Inside a patrol robot, an electronics plate rests on two cross bars. A rail on each side carries the bars' ends between two upright posts.

- The posts are 20 mm square steel tube with a 1.5 mm wall. Their facing sides are 458 mm apart.
- The bars are flat steel, 20 wide and 6 thick. They lie on top of the rail, with their middles 65 and 395 mm from the front post's face.
- The plate with its units weighs about 5 kg. Over bumps, count three times that, shared by two rails: 75 N on each.
- Posts, bars and rail become part of one powder-coated frame.
- 400 a year.

Strength hardly matters here. Half of 75 N acts 65 mm from a post, which is 2.4 N m. In a 20 × 20 × 1.5 tube that makes about 4 MPa.

What decides is the joint. The same square tube as the posts meets them face to face at the same width, and equal 1.5 mm walls take the weld evenly. Between its rounded edges, the flat top gives the bars a seat 16 mm wide. A 1 mm wall would save about 125 g and burn through more easily.

So it is S235 tube, sawn square to 458 mm, with no holes. The posts set the length, and the saw is the only operation before welding.

CAD program (CadQuery, mm):

```python
"""Mid rail."""

import cadquery as cq

STRAP_X = [(44, 106), (527, 579)]  # the frame's two shell straps
TUBE = 20
TUBE_WALL = 1.5
TUBE_R = 2
POST_X = [(a + b) / 2 for a, b in STRAP_X]
MID_RAIL = POST_X[1] - POST_X[0] - TUBE

length = MID_RAIL
size = TUBE
wall = TUBE_WALL
radius = TUBE_R

bore = (
    cq.Workplane("YZ")
    .rect(size - 2 * wall, size - 2 * wall)
    .extrude(length)
    .edges("|X")
    .fillet(radius - wall)
)

tube = (
    cq.Workplane("YZ")
    .rect(size, size)
    .extrude(length)
    .edges("|X")
    .fillet(radius)
    .cut(bore)
)

result = tube
```
